The reach drive of our mask robot comes up the column as a hollow shaft. This part carries its torque, 34 N m at peak in both directions, across to the lower link. Yearly need: 200.

Take the shaft's top end as height zero.

- Shaft: 29.8 mm outside; six M3 threads and two 3 mm pins on a 24 mm circle. The pins stand 4 mm out, in line with the elbow; the threads lie 30° and 90° from that line.
- Link: two ledges, one on each side at 90° to that line, from 43 mm off the axis to the wall at 53 mm. Shims bring them to 7 mm. Each has two M4 threads, 14 mm apart; the two pairs are 94 mm apart.
- Link lid: underside at 14 mm.
- Below: a fixed pulley with its rim at 6 mm and a 64 mm recess, in which screw heads reach up to −4 mm.

A 3.7 mm bundle of wires and hose rises through the shaft, turns toward the elbow over a pressed-in bush, 16 mm outside, and must be tied about 46 mm from the axis. It all sits inside a closed link.

The torque has to cross a gap between the pulley's rim at 7 − 1 = 6 mm and the lid at 14 mm, with the harness in the same space. So the part is a flat bar with a boss reaching down to the shaft, milled in one piece from 6061-T6, tumbled and anodised.

The ends carry 34/0.094 = 360 N each. At the shaft, if the screws' friction gave no help, each pin would press with 34/0.024 = 1,417 N on 3 × 4 mm, or 118 MPa, which this alloy bears.

The bar is 4 mm thick. With 2.2 mm button heads on it, 0.8 mm remains under the lid; 5 mm would touch. The harness could not lie on top either, as 4 + 3.7 mm exceeds the 7 mm there. It gets a well and a 10 mm channel with a 1.5 mm floor, which runs on as a tongue with two tie notches.

The shaft screws' heads sink below that floor. The 36 mm boss ends 1 mm above the pulley's screws.

The model, in build123d:

```python
"""Drive bridge. Its z = 0 is the bar's underside, 7 mm above the shaft's top end; the elbow lies toward -x.

SHAFT_Z, SHAFT_TOP and BRIDGE_Z are heights in the whole robot: the shaft's two ends and this part's zero.
"""

from dataclasses import dataclass
from build123d import *

CUTTER_CORNER = 4.2  # inside corners that an 8 mm end mill leaves
SHIM_T = 0.5
SHAFT_WAIST = 29.8
SHAFT_PLAY = 0.02
SHAFT_CIRCLE = 24
SHAFT_Z = 264
SHAFT_TOP = 708
PEG_PRESS = 0.02
PIN_PLAY, PIN_ROOM = 0.02, 1.5  # a dowel's slip fit, and the room past its ends
BRIDGE_Z = 715
BRIDGE_T = 4
BRIDGE_W = 28
BRIDGE_L = 102
BRIDGE_BORE = 16
BRIDGE_HUB_D, BRIDGE_BOSS_D, BRIDGE_BOSS_H, BRIDGE_WELL, BRIDGE_HOLES = 40, 36, 10, 31, (14, 94)
TIE_NOTCH = (0.6, 3)
TONGUE_L = 46
TONGUE_W = 10
TONGUE_T = 1.5
DOWN = Rot(180, 0, 0)
AT_SHAFT = Pos(0, 0, SHAFT_Z)
AT_BRIDGE = Pos(0, 0, BRIDGE_Z)
SIDES = (-1, 1)
CLEAR = {2: 2.4, 2.5: 2.9, 3: 3.4, 4: 4.5, 5: 5.5, 8: 9}
COUNTERBORE = {2: 4.3, 2.5: 5, 3: 6, 4: 8, 5: 9.5, 8: 15}
CAP = "ISO4762"
BUTTON = "ISO7380"
SUNK = "ISO10642"


@dataclass
class Screws:
    """Like screws of one joint. Each place lies under a head, with the shank along its -z; grip is the length that passes before the thread."""

    name: str
    standard: str
    d: float
    length: float
    grip: float
    places: list


@dataclass
class Pins:
    """Like parallel pins. Each is pressed into the piece on the -z side of its place, and stands `out` of it."""

    name: str
    d: float
    length: float
    out: float
    places: list

    def __post_init__(self):
        self.press, self.slip = round(self.d - PEG_PRESS, 2), round(self.d + PIN_PLAY, 2)


def seated(name, standard, d, length, grip, seats):
    """Screws placed by the points at which they enter the tapped piece."""
    return Screws(name, standard, d, length, grip, [seat * Pos(0, 0, grip) for seat in seats])


def ring(at, circle, count, start=0):
    return [at * Rot(0, 0, start + 360 * k / count) * Pos(circle / 2, 0, 0) for k in range(count)]


def spots(at, points, z=0):
    return [at * Pos(x, y, z) for x, y in points]


def both(*points):
    return [(s * x, y) for x, y in points for s in SIDES]


def corners(width, depth):
    return both((width / 2, -depth / 2), (width / 2, depth / 2))


SHAFT_TOP_SCREWS = seated("Shaft top screw", CAP, 3, 10, 4.5, ring(Pos(0, 0, SHAFT_TOP), SHAFT_CIRCLE, 6, 30))
BRIDGE_SCREWS = Screws("Bridge screw", BUTTON, 4, 12, BRIDGE_T + SHIM_T, spots(AT_BRIDGE, corners(*BRIDGE_HOLES), BRIDGE_T))
DRIVE_PINS = Pins("Drive pin", 3, 10, 4, ring(AT_SHAFT * DOWN, SHAFT_CIRCLE, 2) + ring(Pos(0, 0, SHAFT_TOP), SHAFT_CIRCLE, 2))
ON, UNDER, CUT = (Align.CENTER, Align.CENTER, Align.MIN), (Align.CENTER, Align.CENTER, Align.MAX), Mode.SUBTRACT


def seen_from(at, places):
    return [at.inverse() * p for p in places]


def drill(screws, at, sink=0, part=slice(None)):
    """Clearance holes in the piece that stands at `at`: countersunk for sunk heads, counterbored by `sink`."""
    with Locations(*seen_from(at, screws.places[part])):
        Cylinder(CLEAR[screws.d] / 2, screws.length, align=UNDER, mode=CUT)
        if screws.standard == SUNK:
            Cone(screws.d / 2, 1.12 * screws.d, 0.62 * screws.d, align=UNDER, mode=CUT)
        if sink:
            Cylinder(COUNTERBORE[screws.d] / 2, sink, align=ON, mode=CUT)


def ream(pins, at, through=0):
    """Reamed holes that slip over the pins."""
    with Locations(*seen_from(at, pins.places)):
        Cylinder(pins.slip / 2, through or pins.out + PIN_ROOM, align=ON, mode=CUT)


def bore(d, z0, z1, at=(0, 0)):
    with Locations((*at, z0)):
        Cylinder(d / 2, z1 - z0, align=ON, mode=CUT)


def oblong(x, y, r=0, mode=Mode.ADD):
    with Locations((sum(x) / 2, sum(y) / 2)):
        size = abs(x[1] - x[0]), abs(y[1] - y[0])
        RectangleRounded(*size, r, mode=mode) if r else Rectangle(*size, mode=mode)


def inside_corners(builder):
    """The corners of a sketch at which the material takes more than half a turn."""
    face, around = builder.face(), [Vector(0.3, 0).rotate(Axis.Z, 15 * k + 4) for k in range(24)]
    return [v for v in face.vertices() if sum(face.is_inside(Vector(v) + step) for step in around) > 13]


with BuildPart() as p:
    with BuildSketch() as plan:
        RectangleRounded(BRIDGE_W, BRIDGE_L, 4)
        Circle(BRIDGE_HUB_D / 2)
        fillet(inside_corners(plan), 6)
        Circle(BRIDGE_WELL / 2, mode=CUT)  # the harness lies in this well and channel, under the lid
        oblong((-TONGUE_L, 0), (-TONGUE_W / 2, TONGUE_W / 2), mode=CUT)
    extrude(amount=BRIDGE_T)
    with BuildSketch() as tongue:  # the harness is tied to its waist
        oblong((-TONGUE_L - TONGUE_W / 2, 0), (-TONGUE_W / 2, TONGUE_W / 2), 2)
        Circle(BRIDGE_HUB_D / 2)
        fillet(inside_corners(tongue), 4.5)
        with Locations(*[(-TONGUE_L, s * (TONGUE_W / 2 + CUTTER_CORNER - TIE_NOTCH[0])) for s in SIDES]):
            Circle(CUTTER_CORNER, mode=CUT)
    extrude(amount=TONGUE_T)
    Cylinder(BRIDGE_BOSS_D / 2, BRIDGE_BOSS_H, align=UNDER)
    bore(SHAFT_WAIST + SHAFT_PLAY, -BRIDGE_BOSS_H, SHAFT_TOP - BRIDGE_Z)
    Hole(BRIDGE_BORE / 2)
    drill(SHAFT_TOP_SCREWS, AT_BRIDGE, sink=BRIDGE_BOSS_H)
    drill(BRIDGE_SCREWS, AT_BRIDGE)
    ream(DRIVE_PINS, AT_BRIDGE)

result = p.part
```
